The belly half of a small aeroplane's fuselage needs a skin between nose and engine cowl. Lengths run aft from the nose joint, heights down from the joint with the upper half.

1. It is 905 mm long. Both neighbours are 264 mm wide at the upper joint and 170 mm deep, with rounded lower corners.
2. It is bonded to frames at 26, 255, 632 and 876 mm, and to strips that reach 20 mm down its upper edges.
3. Straps inside the belly have M4 threads at 12 and 893 mm, 37 mm each side.
4. A payload pod closes the belly. Its rim, 127 mm down, is 224 mm wide from 266 to 553 mm and narrows to 134 mm at 801 mm.
5. Cooling air leaves just ahead of the frame at 255 mm.
6. Air pressure is about 0.5 kPa. It flies outdoors. 40 a year.

This is a thin open trough of constant section, which suits vacuum forming: one cheap mould serves 40 pieces a year. I choose polycarbonate because it is tough, with a finished wall of 1.6 mm. Forming stretches 264 mm of sheet to about 535 mm round the section, which halves its thickness, so the sheet must start at 3 to 3.5 mm. It is painted, and must be kept clear of petrol.

The sides lean in by 1.3°, so the shell comes off its mould. They stay straight for 90 mm, then turn through full corners into a flat belly 124 mm wide.

After forming, a router cuts the bay. The opening is 238 mm wide and narrows aft to 140 mm, which leaves 3 to 7 mm round the pod's rim. It takes away most of the belly between 262 and 805 mm, so there the bonded frames and strips hold the sides in shape. A vent of 46 x 26 mm lies ahead of the bay. Each end stops 1 mm short of its joint, and the upper edges 0.5 mm. With only 0.09 mm, neighbouring shells would ride on each other: a router trims such a shell to about 0.5 mm, and 905 mm of polycarbonate grows by 0.06 mm for each degree. The designers of the nose, the cowl and the upper half are asked to stop their shells equally short. That leaves 1 mm between the upper edges, which two trims can just use up, and 2 mm between the ends. There the trims may take 1 mm, and the rest serves for 50 degrees of warming, as the aluminium strips inside grow by 0.02 mm for each degree themselves.

The model, in CadQuery:

```python
"""Lower middle shell. y runs aft and z up: the nose joint is at y = -425, the joint with the upper half at z = -130."""

import math
import cadquery as cq

SIDES = (1, -1)
CLEAR = {3: 3.4, 4: 4.5, 5: 5.5, 6: 6.6, 8: 9}  # ISO 273 medium
END_GAP, EDGE_GAP = 1, 0.5  # the ends and the upper edges stop so far short of their joints, for the router's scatter and for warmth
THRUST_Z = -130  # thrust line, and the seam of all fuselage shells
SHELL_WALL = 1.6
SHELL_DRAFT = 1.3
NOSE_SEAM, COWL_SEAM = -425, 480
HALF_WIDTH = 132
BELLY = (170, 0.47, 0.53)  # height from the seam, flat share of the width, straight share of the height
BAY_OPENING, BELLY_VENT = ((119, -163), (119, 130), (70, 380)), (46, 26, -196)
SEAM_SCREW = 12
STRAP_SCREW = 37

LEAN = math.tan(math.radians(SHELL_DRAFT))
BELLY_Z = THRUST_Z - BELLY[0]


def mirrored(half):
    """A closed outline from its +x half."""
    return [*half, *((-x, y) for x, y in reversed(half))]


def arch(inset=0):
    """A solid block from seam to seam: drafted sides, full corners and a flat belly."""
    high, flat, straight = BELLY
    foot, top = HALF_WIDTH - inset, high - inset
    knee, edge = (foot - LEAN * straight * high, straight * high), (flat * HALF_WIDTH, top)
    rise = 0.56 * (top - knee[1])
    right = [
        (foot - LEAN * EDGE_GAP, EDGE_GAP),
        knee,
        (knee[0] - LEAN * rise, knee[1] + rise),
        (edge[0] + 0.56 * (knee[0] - edge[0]), top),
        edge,
    ]
    p = [(x, -z) for x, z in mirrored(right)]
    return (
        cq.Workplane("XZ", origin=(0, COWL_SEAM - END_GAP, THRUST_Z))
        .moveTo(*p[0])
        .lineTo(*p[1])
        .bezier(p[2:5], includeCurrent=True)
        .lineTo(*p[5])
        .bezier(p[6:9], includeCurrent=True)
        .lineTo(*p[9])
        .close()
        .extrude(COWL_SEAM - NOSE_SEAM - 2 * END_GAP)
    )


shell = arch().cut(arch(SHELL_WALL))

# belly openings
below = cq.Workplane("XY", origin=(0, 0, THRUST_Z - 60))
bay = below.polyline(mirrored(BAY_OPENING)).close().extrude(-200).edges("|Z").fillet(6)
vent = below.center(0, BELLY_VENT[2]).rect(*BELLY_VENT[:2]).extrude(-200).edges("|Z").fillet(8)

# strap screws
screws = (
    cq.Workplane("XY", origin=(0, 0, BELLY_Z - 0.5))
    .pushPoints([(s * STRAP_SCREW, y) for y in (NOSE_SEAM + SEAM_SCREW, COWL_SEAM - SEAM_SCREW) for s in SIDES])
    .circle(CLEAR[4] / 2)
    .extrude(SHELL_WALL + 1)
)

result = shell.cut(bay).cut(vent).cut(screws)
```
